Two joints of a robot's thumb are each bent and straightened by a pair of 0.7 mm braided cords, which end in spliced eyes. Design the wheel that turns their pull into torque on the link.

Fixed by its surroundings:
- The link's two cheeks stand 9 apart. The wheel sits against one of them and turns with it; that cheek is 2.5 thick and in one joint made of nylon.
- A 3 mm hinge pin passes through and stands still.
- In one joint a free-running wheel, 3.2 wide, shares the pin beside the other cheek.
- The link's root leaves a radius of 7.1 round the pin.

Performance: a stalled drive pulls 152 N at the cord, and the joint must then give at least 0.8 N m. It bends up to 85 degrees. The eyes must come free when a single 1.5 mm pin through them is drawn out sideways.

Yearly need: 400.

At 152 N, 0.8 N m needs at least 5.3 mm of radius. I take 6 mm to the cord's middle, for 0.91 N m; the rim then ends at 6.6, half a millimetre inside the room.

It is turned from 7075 bar. The groove is 1.5 mm wide, room for both cords side by side, between 0.5 mm flanges. A spacer hub makes the wheel 5.7 mm long, so with the free wheel it fills 8.9 of the 9 mm. The bore of 3.1 clears the standing pin.

A 12 mm saw cut between the flanges bares the anchor pin at 4.8 mm radius. It goes 1.6 mm below that pin's centre, which leaves 0.85 mm for the eye's cord. The cut's horns are rounded to 1.5 mm, because the loaded cord bends over them.

Three more 1.5 mm pins at 4.35 mm radius share the torque with the anchor: about 51 N each. As the wheel clears the hinge pin, the four also carry the cord's pull itself, 38 N each. Where the two add up, a pin bears 89 N, or 24 MPa in the nylon cheek, about half its strength.

CAD program (FreeCAD, mm):

```python
"""Thumb pulley."""

import math
import FreeCAD as App
import Part
from FreeCAD import Vector

CORD_D = 0.7
FLANGE_T, FLANGE_H = 0.5, 0.6  # of all pulleys; the height is above the cord's middle
PULLEY_W = 2.5
SLIT_D, SLIT_UNDER, HORN_R = 12, 1.6, 1.5  # a saw cut with rounded horns bares the anchor pin, which goes through the spliced eyes of both cords
DRIVE_PIN = 1.5

LARGE = {"pin": 3}
THUMB_PULLEY = {"r": 6, "joint": LARGE, "anchor_r": 4.8, "pin_r": 4.35, "pins": (90, 180, 270), "hub": 3.2}
HUB_WALL = 1
PULLEY_PLAY = 0.1


def polar(r, degrees):
    return r * math.cos(math.radians(degrees)), r * math.sin(math.radians(degrees))


def slit_centre(p):
    return p["anchor_r"] - SLIT_UNDER + SLIT_D / 2


def core(p):
    """The face of the cord wheel's core, with the slit and its rounded horns."""
    root, slit_r = p["r"] - CORD_D / 2, SLIT_D / 2
    slit = Vector(slit_centre(p), 0, 0)

    # each horn's arc touches the root circle from inside and the slit from outside
    to_axis, to_slit = root - HORN_R, slit_r + HORN_R
    x = (to_axis**2 - to_slit**2 + slit.x**2) / (2 * slit.x)
    horn = Vector(x, math.sqrt(to_axis**2 - x**2), 0)
    out = horn * (1 / to_axis)
    across = (slit - horn) * (1 / to_slit)
    tip = out + across
    tip.normalize()

    a = horn + out * HORN_R
    b = horn + tip * HORN_R
    c = horn + across * HORN_R
    a2, b2, c2 = [Vector(v.x, -v.y, 0) for v in (a, b, c)]
    edges = [
        Part.Arc(a, Vector(-root, 0, 0), a2).toShape(),
        Part.Arc(a2, b2, c2).toShape(),
        Part.Arc(c2, Vector(slit.x - slit_r, 0, 0), c).toShape(),
        Part.Arc(c, b, a).toShape(),
    ]
    return Part.Face(Part.Wire(edges))


p = THUMB_PULLEY
inside = (p["joint"]["pin"] + PULLEY_PLAY) / 2
rim = p["r"] + FLANGE_H

middle = core(p).extrude(Vector(0, 0, PULLEY_W - 2 * FLANGE_T))
middle.translate(Vector(0, 0, FLANGE_T))
lower_flange = Part.makeCylinder(rim, FLANGE_T)
upper_flange = Part.makeCylinder(rim, FLANGE_T, Vector(0, 0, PULLEY_W - FLANGE_T))
hub = Part.makeCylinder(inside + HUB_WALL, p["hub"], Vector(0, 0, PULLEY_W))
piece = lower_flange.fuse([middle, upper_flange, hub]).removeSplitter()

piece = piece.cut(Part.makeCylinder(inside, PULLEY_W + p["hub"] + 2, Vector(0, 0, -1)))
for x, y in [(p["anchor_r"], 0), *[polar(p["pin_r"], angle) for angle in p["pins"]]]:
    piece = piece.cut(Part.makeCylinder(DRIVE_PIN / 2, PULLEY_W + 2, Vector(x, y, -1)))

result = piece
Part.show(result)
```
